A toothed belt pulls a sliding arm plate. The belt is an open length, and both its ends must be gripped under a tail that hangs from the plate.

- The tail is 8 thick and 40 long in the belt's direction. Its lower end can be cut to suit and drilled.
- The belt is 15 wide and 2 thick at its back, with teeth facing down. It must lie flat.
- Two bought toothed plates grip the ends from below. Each is 32 wide, 30 long and 4 thick, with two M4 threads 22 apart across the belt.
- Pull: up to 330 N, in either direction.
- A wall stands 20 from the tail's mid-plane.
- M4 cap screws are stocked only in lengths of 8, 14 and 25.
- 1,000 a year, two in each robot.

The foot is a flat bar between tail and belt. It is as wide as the toothed plates, 32, which leaves 4 to the wall, and 60 long, so the two plates lie end to end and the belt's ends meet in the middle.

Its thickness comes from the screws. Foot, belt and toothed plate make 8 + 2 + 4 = 14, a stocked length. Four such screws come from above through 4.5 holes, 22 apart, so their heads stand clear on both sides of the 8 mm tail.

Two more screws hold the foot to the tail. They lie on the centre line, 24 apart, directly over the belt, so their heads are countersunk into the lower face and the belt stays flat.

I cut it by laser from 6061 plate, then drill, tumble and anodise it. The corners are rounded by 3.

The model, in CadQuery:

```python
"""Belt foot."""

import cadquery as cq

TAIL_SCREWS = 24
CLAMP_L = 30
CLAMP_W = 32
CLAMP_HOLES = 11
CLAMP_T = 8
CLEAR = {3: 3.4, 4: 4.5, 5: 5.5, 6: 6.6, 8: 9, 10: 11, 12: 13.5}


def countersink(body, d, mouths):
    """Through holes for ISO 10642 heads."""
    head = 1.12 * d + 0.1
    return body.pushPoints(mouths).cskHole(CLEAR[d], 2 * head, 90)


BELT_ENDS = CLAMP_L + 0.2  # a clamp plate holds each end of a reach belt

foot = (
    cq.Workplane("XY")
    .box(CLAMP_W, 2 * CLAMP_L, CLAMP_T, centered=(True, True, False))
    .edges("|Z")
    .fillet(3)
    .faces("<Z")
    .workplane(origin=(0, 0, 0))
    .rarray(2 * CLAMP_HOLES, BELT_ENDS, 2, 2)
    .hole(CLEAR[4])
)

result = countersink(
    foot.faces("<Z").workplane(origin=(0, 0, 0)),
    4,
    [(0, -TAIL_SCREWS / 2), (0, TAIL_SCREWS / 2)],
)
```
